Eight Peltier modules in a bench chiller draw 180 W out of laser coolant through this plate, at 0.5 l/min and 0.7 bar. Measured from its centre, four 40 × 40 mm modules press on each side at heights of ±30 and ±90 mm with 0.6 MPa; their cold faces are 6 mm apart and need seats flat within 0.03 mm. Each end enters a socket for a 48 × 7 mm section with fully round edges, its floor at ±134.5 mm with a 44 × 4 mm opening, in a 16 mm round aluminium header whose axis lies at ±138.5 mm. Two sensors with saddles for a 7 mm round sit on one long edge at ±30 mm, and clamp screws leave 99 mm of width. The coolant is distilled water with up to 20% glycol at 10 to 40 °C and must not touch bare aluminium; 2,000 plates are needed a year.

Water has to pass close behind both module faces, without a long joint that could leak. I extrude the plate in 6063 with its channels inside, because channels milled from solid would need a lid. A year's need is 2,000 × 0.269 = 538 m of profile.

Nine channels of 3 × 3.2 mm at 4.6 mm pitch span 40 mm, the width of a module, and open fully into the headers. The 1.4 mm webs carry the clamping at 0.6 × 4.6 / 1.4 = 2 MPa.

The profile is 48 × 7 mm with round edges, to suit the sockets and sensor saddles. The headers are TIG welded on first. Then 0.5 mm comes off each face over 243 mm, which removes the weld's distortion and stops 9 mm short of each header. That leaves 1.5 mm over the channels, which costs only 180 W / 0.0128 m² × 0.0015 m / 200 W/mK = 0.1 K. Electroless nickel goes on last, inside too.

The part in CadQuery (millimetres):

```python
"""Cold plate. Multi-channel extrusion, faced for the modules once the headers are welded on"""

import cadquery as cq

COLD_T, COLD_W, CHANNELS, CHANNEL_W, CHANNEL_T, CHANNEL_PITCH = 6, 48, 9, 3.2, 3, 4.6
COLD_STOCK, COLD_FACED = 7, 243
HEADER_Z = 138.5
HEADER_SEAT = 4

channels = (
    cq.Workplane("XY")
    .rarray(CHANNEL_PITCH, CHANNEL_PITCH, 1, CHANNELS)
    .rect(CHANNEL_T, CHANNEL_W)
    .extrude(HEADER_Z - HEADER_SEAT, both=True)
    .edges("|Z")
    .fillet(0.6)
)

facing = (
    cq.Workplane("XY")
    .rarray(2 * COLD_T, COLD_W, 2, 1)
    .box(COLD_T, COLD_W, COLD_FACED)
)

result = (
    cq.Workplane("XY")
    .slot2D(COLD_W, COLD_STOCK, 90)
    .extrude(HEADER_Z - HEADER_SEAT, both=True)
    .cut(channels)
    .cut(facing)
)
```
